- This panel closes one long side of a cart's chassis and lets a hand in to change two clip-on fan filters.
- Datum: the middle of the side, heights above the floor. It lies on the frame's outer face, from 60 mm up to the frame's top at 362.5 mm, over a frame 1,060 mm long.
- Slotted 30 mm uprights stand at ±515 mm; their feet end at 65 mm. Legs 30 mm wide stand behind the panel at ±225 mm, and end at 65 mm too.
- The filters are 86 mm square, centred at ±45 mm and 190 mm up, with their fronts 24 mm behind the frame's face.
- A separate cover, 250 x 140 mm, closes the access, held by two M5 screws 230 mm apart at 190 mm height.
- Corner housings hide everything beyond ±504 mm between 120 and 355 mm. A guard is fixed by M6 at 515 mm, 77 mm up.
- Knocks from feet and totes; dust. 60 a year.

Two filters side by side span 176 x 86 mm. An opening of 210 x 120 mm leaves 17 mm round them for fingers, and the 250 x 140 cover still laps it by 20 mm at the ends and 10 mm above and below. Beside the opening, two 6.4 mm holes take press-in M5 nuts, since 2 mm sheet is too thin to tap.

The panel is 2 mm 5052, laser-cut and folded once. The lower edge is the one that feet hit, and it has no rail behind it, so it gets a 12 mm lip turned inward. At the uprights the lip is notched 5 mm high; between them it runs unbroken under the legs.

A hand goes in and out past the edges of the opening, and 2 mm sheet straight from the laser could cut it. So all cut edges are broken by 0.3 mm at 45 degrees, on both sides of the sheet, except at the two 6.4 mm holes: the press-in nuts need the metal at their rims to hold. This is done on the flat blank with a hand tool, which can pass those two holes by. The program gives the break as a note for the drawing, and keeps the plain outline for the laser to follow.

Four M6 holes, at 190 and 280 mm, lie over the upright slots where the corner housings hide the screws. A lower hole at each end lets the guard's screw through, whichever end it is on.

The model, in CadQuery:

```python
"""Service skin. The far side: a hand reaches the fan filters through its opening."""

import cadquery as cq

LENGTH = 1060
PROFILE = 30
SKIRT_Z = 60
LID_Z = 365
PANEL_T, SKIN_T, SKIN_LIP = 2.5, 2, 12
# for the drawing: edge break 0.3 at 45 degrees, on both sides of all cut edges but those of the two press-in nuts' holes
HALF = PROFILE / 2
POST_X = LENGTH / 2 - HALF
FRAME_TOP = LID_Z - PANEL_T
SKIN_H, LIP_NOTCH = FRAME_TOP - SKIRT_Z, 5
HATCH_L, HATCH_H, HATCH_LAP, HATCH_BOLT_X = 250, 140, (20, 10), 115  # in the far skin, over the fan filters
SIDE_BOLT_Z = (190, 280)
BUMPER_Z = 77
FAN_Z = 190
CLEAR = {3: 3.4, 4: 4.5, 5: 5.5, 6: 6.6, 8: 9}
CLINCH_D = 6.4


def make_side_skin():
    """Stands on the frame's face y = 0, outside toward -y, with z from the skirt. The lip is notched round the uprights.

    One guard hole of the two is used, so that both sides share the outline.
    """
    body = (
        cq.Workplane("YZ")
        .moveTo(-SKIN_T, SKIN_H)
        .lineTo(-SKIN_T, 2 * SKIN_T)
        .tangentArcPoint((SKIN_T, 0), relative=False)
        .lineTo(SKIN_LIP - SKIN_T, 0)
        .lineTo(SKIN_LIP - SKIN_T, SKIN_T)
        .lineTo(SKIN_T, SKIN_T)
        .tangentArcPoint((0, 2 * SKIN_T), relative=False)
        .lineTo(0, SKIN_H)
        .close()
        .extrude(LENGTH / 2, both=True)
    )
    notches = (
        cq.Workplane("XY", origin=(0, (SKIN_LIP - SKIN_T) / 2, 0))
        .pushPoints([(-POST_X, 0), (POST_X, 0)])
        .rect(PROFILE + 4, SKIN_LIP + SKIN_T)
        .extrude(LIP_NOTCH)
    )
    holes = (
        cq.Workplane("XZ")
        .pushPoints([(x, z - SKIRT_Z) for x in (-POST_X, POST_X) for z in (BUMPER_Z, *SIDE_BOLT_Z)])
        .circle(CLEAR[6] / 2)
        .extrude(SKIN_T)
    )
    return body.cut(notches).cut(holes)


hatch_plane = cq.Workplane("XZ", origin=(0, 0, FAN_Z - SKIRT_Z))
opening = (
    hatch_plane
    .rect(HATCH_L - 2 * HATCH_LAP[0], HATCH_H - 2 * HATCH_LAP[1])
    .extrude(SKIN_T)
    .edges("|Y")
    .fillet(8)
)
nut_holes = (
    cq.Workplane("XZ", origin=(0, 0, FAN_Z - SKIRT_Z))
    .pushPoints([(-HATCH_BOLT_X, 0), (HATCH_BOLT_X, 0)])
    .circle(CLINCH_D / 2)
    .extrude(SKIN_T)
)

result = make_side_skin().cut(opening).cut(nut_holes)
```
